A microphone capsule, 14 mm across and 6.5 mm long, must be held in a metal housing so that handling noise doesn't reach it and no air leaks past it from front to back. The housing has a 20.5 mm bore, 8.2 mm deep, ending at a shoulder round a 16 mm air chamber; the capsule's back needs to stay open to that chamber and has two 1.2 mm pins, 4 mm apart. Assembly is by hand, by pushing from the front, and 20,000 sets a year are built.

Seal and cushion can be one piece: a silicone sleeve, compression-moulded, with no glue. It has two gripping rings, joined by a thin folded web. The outer ring is 21 mm across in a 20.5 mm bore and the inner one has a 13.5 mm bore for the 14 mm capsule, so each gives way by 0.25 mm per side and grips, and with the unbroken web they close the air path.

At the back, a lip 1 mm thick on the inner ring stops the capsule. Its 11.5 mm opening leaves most of the rear face, and the pins, free. Lip and inner ring end 0.5 mm short of the metal shoulder, so no rubber joins capsule and metal there.

A solid wall round the capsule wouldn't keep handling noise out. In silicone of 40 Shore A, with a shear modulus of about 0.5 MPa, its stiffness along the axis would be 2π × 6.5 × 0.5 / ln(20.5 / 14) = 54 N/mm, and more sideways. The 2 g capsule would then resonate near 820 Hz and be isolated only above about 1.2 kHz, while most knocks and rubbing on the barrel lie lower. A lip 1.5 mm thick and joined to both rings would alone add 12 N/mm by the same sum.

So the web is 0.3 mm thick and folded: a tube runs 4.7 mm forward from the inner ring, clear of the capsule, and a flat rim joins it to the front of the outer ring. Sideways the tube shears, at π × 7.75 × 0.3 × 0.5 / 4.7 = 0.78 N/mm. Along the axis the rim bends over 1.55 mm, at 2π × 8.5 × 1.5 × 0.3³ / (0.75 × 1.55³) = 0.77 N/mm with a Young's modulus of 1.5 MPa. Both are upper limits, as the capsule also tilts and the tube gives at the fold. That brings the resonance down to 100 Hz and isolates from about 140 Hz up.

The capsule's two wires could bridge the web too. Their designer is asked for stranded wire no thicker than 0.5 mm over its insulation, with 5 mm of slack in the air chamber.

Thin rings grip less than a solid wall. Stretched by about 3%, the inner one holds the capsule with 2π × 1.5 × 0.03 × 1.15 × 1.5 = 0.5 N at a friction of 1, which is 25 times the capsule's weight. That is enough for knocks on a desk; whether it is enough in a fall to the floor needs a drop test.

The outer ring is 1.2 mm thick as moulded, and the inner one 1.15 mm. The capsule is pushed into the sleeve on the bench, which backs the lip. A piece of tube, 20 mm across and 18.5 mm inside, then pushes the outer ring down to the shoulder; a push on the capsule would only stretch the web. The rear edge tapers to 20 mm over 0.8 mm, which starts the sleeve in the bore by hand. At 8 mm long as moulded, it is level with the capsule's front, 0.2 mm inside the housing. Squeezed by 2.4% round its rim, the outer ring grows about 1.2% longer, as rubber keeps its volume. That is 0.1 mm, so the front edge stays inside the housing.

The part in CadQuery (millimetres):

```python
"""Capsule mount."""

import cadquery as cq

MOUNT_BORE = 20.5
CAPSULE_D, CAPSULE_H, MOUNT_LIP, SQUEEZE = 14, 6.5, 1.5, 0.5  # the capsule sits on the lip, 1.5 above the shoulder
OUTER_RING_BORE, INNER_RING_D, WEB = 18.6, 15.8, 0.3
GRIP, LIP_GAP = 1.5, 0.5  # the inner ring's length on the capsule, and the lip's room above the shoulder


def section(*points):
    """The half section of a round piece, from (diameter, z) points."""
    return cq.Workplane("XZ").polyline([(d / 2, z) for d, z in points]).close()


outside, inside, top = MOUNT_BORE + SQUEEZE, CAPSULE_D - SQUEEZE, MOUNT_LIP + CAPSULE_H
result = section(
    (outside - 1, 0),
    (outside, 0.8),
    (outside, top),
    (INNER_RING_D - 2 * WEB, top),  # the web: a flat rim in front, and a tube back to the inner ring
    (INNER_RING_D - 2 * WEB, MOUNT_LIP + GRIP),
    (inside, MOUNT_LIP + GRIP),
    (inside, MOUNT_LIP),
    (CAPSULE_D - 2.5, MOUNT_LIP),
    (CAPSULE_D - 2.5, LIP_GAP),
    (INNER_RING_D, LIP_GAP),
    (INNER_RING_D, top - WEB),
    (OUTER_RING_BORE, top - WEB),
    (OUTER_RING_BORE, 0),
).revolve(360, (0, 0, 0), (0, 1, 0))
```
